Each wheel of a tracked pool robot turns on a fixed stub, and this piece keeps it from sliding off. Measured from the stub's end face on the wheel's axis, the stub is 21.3 mm across and hollow: a core 8.3 mm across has the hole for a 4.2 mm screw, and the outer wall, 2.4 mm thick, has a keyway 4.4 wide right through it, free to a depth of 3.4; a fixed bush round it, 27.5 mm across, ends flush, and the wheel's hub, from 28 to 33.8 mm across, ends 0.3 mm lower. The wheel runs both ways at 25 rpm in chlorinated water, pushes outward with up to 55 N when the robot is slewed on dry paving, and has a cap whose inside lies 10.6 mm above the face; 200,000 a year.

The hub rubs on this piece in both directions, and would soon turn a plain washer and its screw loose. So the disc has a tab, 4.1 wide and 3 deep, that stands in the stub's keyway and passes the drag to the stub.

Acetal slides well when wet and doesn't rust, and moulding forms disc, tab and hole in one shot. The pool's chlorine slowly makes its surface brittle, so the disc should be looked at whenever the wheel's cap is off, and replaced if it shows cracks. A diameter of 34 mm covers the hub's whole end, about 3 mm of overlap all round. The disc clamps on stub and bush, so the hub keeps its 0.3 mm of play however hard the screw is driven.

It is 3 mm thick. With 55 N at a radius of 15.4 mm and the screw head's edge at 4 mm, the bending moment there is 55 × 11.4 / (2π × 4) = 25 N mm per mm, or 17 MPa, well within acetal's strength. The outer rim is bevelled.

The part in CadQuery (millimetres):

```python
"""Retaining disc. Its tab stands in the stub's keyway."""

import cadquery as cq

WALL = 3
DRAFT = 0.7  # degrees
DOWN = (0, 0, -1)
CLEAR = {2.2: 2.6, 2.9: 3.3, 3: 3.4, 3.5: 4, 4: 4.4, 4.2: 4.7}

disc = (
    cq.Workplane("XZ")
    .polyline([(CLEAR[4.2] / 2, 0), (17, 0), (17, 2), (16, WALL), (CLEAR[4.2] / 2, WALL)])
    .close()
    .revolve(360, (0, 0, 0), (0, 1, 0))
)
tab = (
    cq.Workplane(cq.Plane((9.3, 0, 0), (1, 0, 0), DOWN))
    .rect(2.4, 4.1)
    .extrude(3, taper=DRAFT)
)

result = disc.union(tab)
```
